We need the piece that turns the drive of a robot's elbow joint into its forearm, 90° round. Put z = 0 at the joint's front face, with the piece on the -z side.

A Ø95.97 output flange enters it and seats at z = -10, with sixteen radial M4 at z = -4.3, the first 11.25° from +x, and a 3 mm dowel at radius 44.5, 5° from +x toward +y. A rubber ring covers those screws from z = -9 to 0 on a Ø106 seat. From z = 0 to 3 the piece turns inside a fixed ring of 106.6 bore.

The forearm tube is 80 outside and 74 inside. It starts at x = 88 and runs along +x at z = -98. It is bonded on, with four radial M3 screws 12 mm from its end, at 45° to z.

The tube's end brings 120 N m in an emergency stop. Wires with a 9 mm plug pass through. It is painted and gets sprayed. 1,000 a year.

The wires need a smooth hollow bend, and no straight core can be pulled out of one. So it is cast in A356 in a steel die round a sand core, and only the two ends are machined.

The centre line bends at 80 mm radius. The outside narrows steadily from the joint's 114 mm to the tube's 80, with a 4.5 mm wall.

At the joint end a spigot, 106 outside and 96 inside, takes the flange, its screws and the rubber ring. At the other end a plug of Ø73.8, 24 mm long, enters the tube with a 0.1 mm bond gap. The bond sees 120,000 / (π x 36.9² x 24) = 1.2 MPa, so the four screws only need to hold the angle while it cures. The plug is bored to 64, and bending gives it about 7 MPa. A fine groove runs round the neck beside the rubber ring.

The model, in build123d:

```python
"""Elbow."""

import math
from types import SimpleNamespace as Sizes
from build123d import *

UPPER_SIDE = 138
FORE_SIDE = -22
TUBE_PLAY = 0.2
LAND_STEP = 0.1
LEAD, STOCK, CAST_ROOT = 0.4, 1.5, 1.6              # lead-in chamfer; stock on castings, and their inside corners
CLEARANCE = {2: 2.4, 2.5: 2.9, 3: 3.4, 4: 4.5, 5: 5.5, 6: 6.6, 8: 9}
SUNK_HEAD = 2.24                                    # ISO 10642, times the thread
LARGE = Sizes(
    name="Large", d=115, port_d=114, port_z=62, blend=8, band=9,
    rim_z=103, top_z=138, cap_edge=9, disc_d=86,
    # spigot and output flange
    spigot_d=106, socket_d=96, ledge_d=84, tuck=3, ledge_z=-10, screw=4, count=16, rim_screw=12,
    dowel=(3, 10), dowel_r=44.5, dowel_angle=5, flange_screw=16, flange_seat=-5.5, cable_tube=(13, 17), tube_seat=15, slide_d=112,
    # inside of the casting
    wall=4, port_wall=5, web=(42, 52), sleeve_d=94, sleeve_z=76, lug_w=10,
    # hat-type strain wave reducer, size 25: 12 M4 on 102 into the housing, 16 M4 on 77 at the output
    gear_d=110, bolts=12, bolt_r=51, bolt=35, spline_d=86, spline_r=38.5, spline=(3, 13), flex_d=63.6, race_d=88,
    race=(14, 34), brim_d=88, brim_z=37, cam=(4, 9, 13), cam_screw=(3, 10), cam_r=13.5,
    cam_seal=(38, 48, 4), cam_seal_z=-2, spline_ring=(67, 1.5), brim_ring=(91, 1.5),
    # motor, shaft and bearings
    stator_d=85, coil_d=81, air_d=56, iron=(45, 69), coils=(40.5, 73.5), rotor_bore=32,
    front_bearing=(35, 47, 7), front_z=32.5, seal=(35, 42, 4), seal_z=26.5, front_boss=54, pilot=2,
    rear_bearing=(25, 37, 7), rear_z=71, rear_boss=44, spring=(1.6, 2.8, 180), rear_d=102, rear_t=5, rear_r=47, rear_screw=12,
    shaft_bore=18, bush=(16, 19, 8), hub_d=24, flats=22.5, tail_d=22, tail_z=96.5,
    # brake, encoders and boards
    brake_d=64, brake_t=13, brake_r=28, brake_screw=(3, 16), brake_seat=10, brake_disc=48, brake_hub=30,
    ring_d=(31, 44), ring_z=100, post=3, post_af=5.5, post_r=38, low_post=20, board_post=25, low_stud=6, cap_screw=8,
    board_d=98, reader_hole=18, wire_r=50.5, bend=7.5, phase_wire=2, lead_r=37.5, lead_hole=8, lead_slot=5,
    line_plug=(5.2, 10.2, 17.5), motor_plug=(5.4, 12.4, 15), hub_plug=(15, 0), side_plug_r=35.5, notch_r=41,
    # N m at the joint: 1.8 from the motor, through 101:1 at 75 %; the reducer bears 140 on average, 204 at peak,
    # and 369 in an emergency stop, in which the brake loads it with 296
    rated=135, peak=150)
SMALL = Sizes(
    name="Small", d=78, port_d=77, port_z=47, blend=6, band=7,
    rim_z=76, top_z=107, cap_edge=6, disc_d=58,
    # spigot and output flange
    spigot_d=68, socket_d=60, ledge_d=48, tuck=2.5, ledge_z=-8, screw=3, count=8, rim_screw=10,
    dowel=(2.5, 8), dowel_r=26.5, dowel_angle=11, flange_screw=12, flange_seat=-4.5, cable_tube=(7.5, 10.5), tube_seat=9, slide_d=74,
    # inside of the casting
    wall=3.5, port_wall=4.5, web=(30, 36), sleeve_d=60, sleeve_z=53, lug_w=8,
    # hat-type strain wave reducer, size 14: 8 M3 on 64 into the housing, 8 M3 on 44 at the output
    gear_d=70, bolts=8, bolt_r=32, bolt=25, spline_d=50, spline_r=22, spline=(2.5, 8.5), flex_d=35.6, race_d=54,
    race=(9.5, 24), brim_d=53, brim_z=26, cam=(3, 6, 9), cam_screw=(2, 6), cam_r=7.75,
    cam_seal=(22, 28, 4), cam_seal_z=-2.5, spline_ring=(38, 0.8), brim_ring=(56, 1),
    # motor, shaft and bearings
    stator_d=52, coil_d=49, air_d=30, iron=(35.5, 47.5), coils=(32, 51), rotor_bore=20,
    front_bearing=(20, 27, 4), front_z=27.5, seal=(20, 26, 4), seal_z=22, front_boss=32, pilot=1.5,
    rear_bearing=(17, 26, 5), rear_z=49.5, rear_boss=30, spring=(1.2, 1.9, 65), rear_d=68, rear_t=4, rear_r=31, rear_screw=10,
    shaft_bore=11.5, bush=(10, 12, 6), hub_d=16, flats=14.5, tail_d=14, tail_z=68.5,
    # brake, encoders and boards
    brake_d=39, brake_t=10, brake_r=17, brake_screw=(2, 12), brake_seat=8, brake_disc=28, brake_hub=20,
    ring_d=(20, 29), ring_z=71, post=2.5, post_af=5, post_r=25, low_post=15, board_post=20, low_stud=3.5, cap_screw=6,
    board_d=66, reader_hole=13, wire_r=33.5, bend=5.5, phase_wire=1.2, lead_r=23, lead_hole=6, lead_slot=3,
    line_plug=(7.2, 8.9, 14.5), motor_plug=(4.6, 8.4, 14.5), hub_plug=(11.5, 300), side_plug_r=22, notch_r=26.5,
    # N m at the joint: the motor would give 21; the reducer bears 14 on average, 36 at peak,
    # and 70 in an emergency stop, in which the brake loads it with 54
    rated=14, peak=28)
RIM_LAND = 2
SEAM_AT = 4
SEAM_W = 0.8
SEAM_DEPTH = 0.6
LEDGE_T = 5
BOARD_T = 1.6
HIGH_POST = 18
LUG_ANGLE = 45
RING_HUB = 1.5
MOTOR_SHIM = 0.5
OUTPUT_SHIM = 0.8
SHOULDER_SUNK, SHAFT_CLEAR = 2, 1                                        # the shaft's shoulder inside the brake; its tail and bush from the output ring and its shim
BEND = 3.4
for J in (LARGE, SMALL):
    J.mouth_d, J.room_d, J.pilot_d = J.gear_d + 0.4, J.d - 2 * J.wall, J.coil_d + 1
    J.front_end = J.front_z + J.front_bearing[2]
    J.brake_z = J.sleeve_z + J.rear_t
    J.reader_z = J.brake_z + J.low_post
    J.board_z = J.brake_z + J.board_post
    J.boss_z = J.board_z + BOARD_T + HIGH_POST
    J.land_d, J.cap_seat = J.seal[0] - LAND_STEP, J.d - 2 * RIM_LAND
    J.shoulder_z, J.hub_z = J.brake_z + J.brake_t - SHOULDER_SUNK, J.tail_z - RING_HUB
    J.bush_z = J.hub_z - OUTPUT_SHIM - SHAFT_CLEAR - J.bush[2]
    J.motor_shim, J.output_shim = (J.tail_d, J.brake_hub, MOTOR_SHIM), (J.tube_seat, J.bush[1] - 1, OUTPUT_SHIM)
    J.rim_start, J.bolt_start = 180 / J.count, LUG_ANGLE + 180 / J.bolts
    J.dowel_depth = 0.6 * J.dowel[1]
    J.web_thread, J.lug_thread = J.web[1] - J.web[0] + 2, J.rear_screw - J.rear_t + 1.5
    J.motor_plug_r = J.wire_r - 2 * BEND * J.phase_wire
    J.signal_plug_r = J.wire_r - 10
FORE_D = 80
TUBE_WALL = 3
PLUG_LENGTH, PLUG_WALL, TUBE_SCREW, TUBE_SCREWS, TUBE_SCREW_AT = 24, 5, (3, 8), 4, 12
ELBOW_R, ELBOW_END, ELBOW_WALL = 80, 88, 4.5
ELBOW_DROP = UPPER_SIDE - LARGE.port_z - FORE_SIDE
ELBOW_ROWS = (112, 105, 98, 92, 86, 82, 80)                              # diameters at even steps round the bend
UP, DOWN = (Align.CENTER, Align.CENTER, Align.MIN), (Align.CENTER, Align.CENTER, Align.MAX)
X, Y, Z = Vector(1, 0, 0), Vector(0, 1, 0), Vector(0, 0, 1)


def sin(degrees):
    return math.sin(math.radians(degrees))


def cos(degrees):
    return math.cos(math.radians(degrees))


def polar(r, angle, z=0.0):
    return Vector(r * cos(angle), r * sin(angle), z)


def around(count, start=0.0):
    return [start + k * 360 / count for k in range(count)]


def radial(d, count, start, z):
    """Places on a cylinder whose z looks outward."""
    return [Location(Plane(polar(d / 2, a, z), x_dir=Z, z_dir=polar(1, a))) for a in around(count, start)]


def frame(origin, z_dir, x_dir):
    return Location(Plane(origin, x_dir=x_dir, z_dir=z_dir))


def steps(start, *rows, lead=LEAD, inside=False, least=0.4):
    """Corner points (r, z) of a stepped wall from z = start; rows are (diameter, end). Each outer corner has a lead-in, which leaves the least shoulder or none."""
    way, points, z = (1 if inside else -1), [], start
    for k, (d, end) in enumerate(rows):
        r = d / 2
        gaps = [way * (rows[i][0] / 2 - r) if 0 <= i < len(rows) else d for i in (k - 1, k + 1)]
        first, last = (lead if gap > lead + least else gap for gap in gaps)
        points += [(r + way * first, z), (r, z + first)] if first > 0.1 else [(r, z)]
        points += [(r, end - last), (r + way * last, end)] if last > 0.1 else [(r, end)]
        z = end
    return [p for k, p in enumerate(points) if not k or math.dist(p, points[k - 1]) > 0.01]


def bores(start, *rows, lead=LEAD):
    return steps(start, *rows, lead=lead, inside=True)


def half(outside, inside=None):
    """The half section between two walls, or between one wall and the axis."""
    inside = inside or [(0, outside[0][1]), (0, outside[-1][1])]
    with BuildSketch(Plane.XZ) as section:
        Polygon(*outside, *inside[::-1], align=None)
    return section.sketch


def ring_walls(bore, d, start, end, lead=0.2):
    return steps(start, (d, end), lead=lead), bores(start, (bore, end), lead=lead)


def turned(outside, inside=None):
    with BuildPart() as piece:
        revolve(half(outside, inside), Axis.Z)
    return piece.part


def hole(d, depth):
    Cylinder(d / 2, depth, align=DOWN, mode=Mode.SUBTRACT)


def countersunk(d, depth):
    r, head = CLEARANCE[d] / 2, SUNK_HEAD * d / 2
    add(turned([(r, -depth), (r, r - head), (head + 1, 1)]), mode=Mode.SUBTRACT)


def rim_places(J, d=None):
    return radial(d or J.spigot_d, J.count, J.rim_start, 0.2 - J.band / 2)


def dowel_place(J):
    return Pos(polar(J.dowel_r, J.dowel_angle, J.ledge_z))


def spigot_walls(J, tuck):
    return steps(-J.band, (J.spigot_d, tuck), lead=0.5)[1:], bores(J.ledge_z, (J.socket_d, tuck), lead=0.5)[1:]


def cut_spigot(J, place, tuck=None):
    """Machines a spigot: outside for the rubber ring, a socket with a ledge for the output flange, screw and dowel holes."""
    tuck = tuck or J.tuck
    outside, inside = spigot_walls(J, tuck)
    with Locations(place):
        add(turned([(J.d, -J.band), (J.d, tuck + 99)], [(J.spigot_d / 2, -J.band), *outside[1:], (0, tuck), (0, tuck + 99)]), mode=Mode.SUBTRACT)
        add(turned([(J.socket_d / 2, J.ledge_z), *inside[1:]]), mode=Mode.SUBTRACT)
    with Locations(*[place * p for p in rim_places(J)]):
        countersunk(J.screw, (J.spigot_d - J.socket_d) / 2 + 1)
    with Locations(place * dowel_place(J)):
        hole(J.dowel[0] + 0.1, LEDGE_T + 1)


def cut_seam(place, d):
    """The fine groove beside a large joint ring, in a neck of diameter d."""
    z = -LARGE.band - SEAM_AT
    add(place * turned(*ring_walls(d - 2 * SEAM_DEPTH, d + 3, z, z + SEAM_W, 0)), mode=Mode.SUBTRACT)


def plug_screw_places(tube_d):
    """Screws of a tube whose end lies at z = 0 and which runs toward +z."""
    return radial(tube_d, TUBE_SCREWS, 45, TUBE_SCREW_AT)


def plug_diameter(tube_d):
    return tube_d - 2 * TUBE_WALL - TUBE_PLAY


FORE_PLUG_BORE = FORE_D - 2 * TUBE_WALL - 2 * PLUG_WALL


def cut_fore_plug(place, d):
    """Machines a plug for the forearm tube, from z = 0 of place."""
    wall = [(d / 2, 0), *steps(0, (d, PLUG_LENGTH), lead=0.5)[2:]]
    with Locations(place):
        add(turned([(FORE_D, 0), (FORE_D, PLUG_LENGTH + 99)], [*wall, (0, PLUG_LENGTH), (0, PLUG_LENGTH + 99)]), mode=Mode.SUBTRACT)
    with Locations(*[place * p for p in plug_screw_places(FORE_D)]):
        hole(TUBE_SCREW[0], TUBE_WALL + PLUG_WALL + 1)


ELBOW_PLUG = frame((ELBOW_END, 0, -ELBOW_DROP), X, Y)
ELBOW_SEAM_D = (LARGE.port_d + ELBOW_ROWS[0]) / 2


def elbow_bend(wall=0.0):
    """The bend from the J3 output to the forearm, or with a wall its hollow."""
    rows = [(Vector(0, 0, -LARGE.band - (wall and LEDGE_T + 1)), -Z, LARGE.port_d)]
    for k, d in enumerate(ELBOW_ROWS):
        turn = 90 * k / (len(ELBOW_ROWS) - 1)
        rows.append((Vector(ELBOW_R * (1 - cos(turn)), 0, ELBOW_R * (1 - sin(turn)) - ELBOW_DROP), Vector(sin(turn), 0, -cos(turn)), d))
    rows = rows[:1] + rows[1 + bool(wall):] + ([] if wall else [(ELBOW_PLUG.position, X, FORE_D)])
    with BuildPart() as bend:
        for centre, way, d in rows:
            with BuildSketch(Plane(centre, x_dir=Y, z_dir=way)):
                Circle(d / 2 - wall)
        loft()
    return bend.part


def elbow_room():
    with BuildPart() as room:
        add(elbow_bend(ELBOW_WALL))
        with Locations((0, 0, LARGE.ledge_z - LEDGE_T - 2)):
            Cylinder(LARGE.ledge_d / 2, 50, align=UP)
        with Locations(ELBOW_PLUG * Pos(0, 0, ELBOW_R - ELBOW_END - 2)):
            Cylinder(FORE_PLUG_BORE / 2, PLUG_LENGTH + 40, align=UP)
        fillet([e for e in room.edges().filter_by(GeomType.BSPLINE) if e.is_closed], CAST_ROOT)
    return room.part


def elbow_skin(stock=0.0):
    with BuildPart() as skin:
        add(elbow_bend())
        with Locations((0, 0, -LARGE.band)):
            Cylinder(LARGE.spigot_d / 2 + STOCK, LARGE.band + LARGE.tuck + stock, align=UP)
        with Locations(ELBOW_PLUG):
            Cylinder(plug_diameter(FORE_D) / 2 + STOCK, PLUG_LENGTH + stock, align=UP)
    return skin.part


with BuildPart() as piece:
    add(elbow_skin())
    add(elbow_room(), mode=Mode.SUBTRACT)
    cut_spigot(LARGE, Location())
    cut_seam(Location(), ELBOW_SEAM_D)
    cut_fore_plug(ELBOW_PLUG, plug_diameter(FORE_D))

result = piece.part
```
